This part joins a mower's cutting disc to its motor shaft. It spins at 2,400 rpm and carries 0.4 N m at peak, plus about 22 N of side pull if a blade is lost.

Datum is the shoulder on the motor shaft; distances run down from it. The shaft is 8 mm across and 15.7 mm long, has a flat from 3 mm down, and an M5 thread in its end for a screw and washer. The plastic disc is 212 mm across and 3 mm thick at its centre. Its upper face lies at 13 mm. It has a 16.1 mm centre hole and three 4.5 mm holes on a 30 mm circle for M4 screws from below.

Fixed parts leave 29 mm of diameter down to 2.4 mm, where the heads of the motor's screws end, 41 mm from there to 3 mm, and 44 mm below that. Wet grass and sap. The disc must run true, and owners should be able to replace it without disturbing the shaft joint. 8,000 a year.

Running true decides this part. The disc's rim has over five times the radius of any face I can give it here, so 0.02 mm of face error becomes 0.1 mm at the rim. I turn bore, pilot and seating face in one chucking. 6061 aluminium cuts fast and stands wet grass.

The flange is 40 mm across, nearly all the room there is, and 8 mm thick, with three M4 threads right through. Each disc screw passes only 0.4 / 0.015 / 3 = 9 N. A 16 mm pilot, 3 mm long, centres the disc.

The hub is 16 mm long on a 15.7 mm shaft, so the end screw's washer clamps the hub to the shoulder before it touches the shaft. A radial M4 set screw through the flange bears on the flat and stops it from turning. Above the flange a 16 mm neck keeps the wide part clear of the fixed parts. The disc comes off with its own three screws.

The model, in CadQuery:

```python
"""Disc hub. z points up: the shaft's shoulder is at z = 23, the disc's upper face at z = 10."""

import cadquery as cq

WALL = 3.0

HUB_FACE = 10
CUP_Z = 24.6

DISC_HUB = dict(d=40, flange=8, neck=16, low=HUB_FACE - WALL, top=CUP_Z - 1.6, bore=8)

d, flange, neck, low, top, bore = DISC_HUB.values()
a, b = HUB_FACE, HUB_FACE + flange

hub = (
    cq.Workplane("XZ")  # sketches in x and z
    .polyline([
        (bore / 2, low), (neck / 2 - 0.5, low), (neck / 2, low + 0.5), (neck / 2, a),
        (d / 2 - 0.5, a), (d / 2, a + 0.5), (d / 2, b - 0.5), (d / 2 - 0.5, b),
        (neck / 2, b), (neck / 2, top - 0.5), (neck / 2 - 0.5, top), (bore / 2, top),
    ])
    .close()
    .revolve(360, (0, 0, 0), (0, 1, 0))
)

disc_screws = cq.Workplane("XY", origin=(0, 0, a)).polarArray(15, 90, 360, 3).circle(4 / 2).extrude(flange)
pin_hole = cq.Workplane("XZ", origin=(0, 0, a + flange / 2)).circle(4 / 2).extrude(d)

result = hub.cut(disc_screws).cut(pin_hole)
```
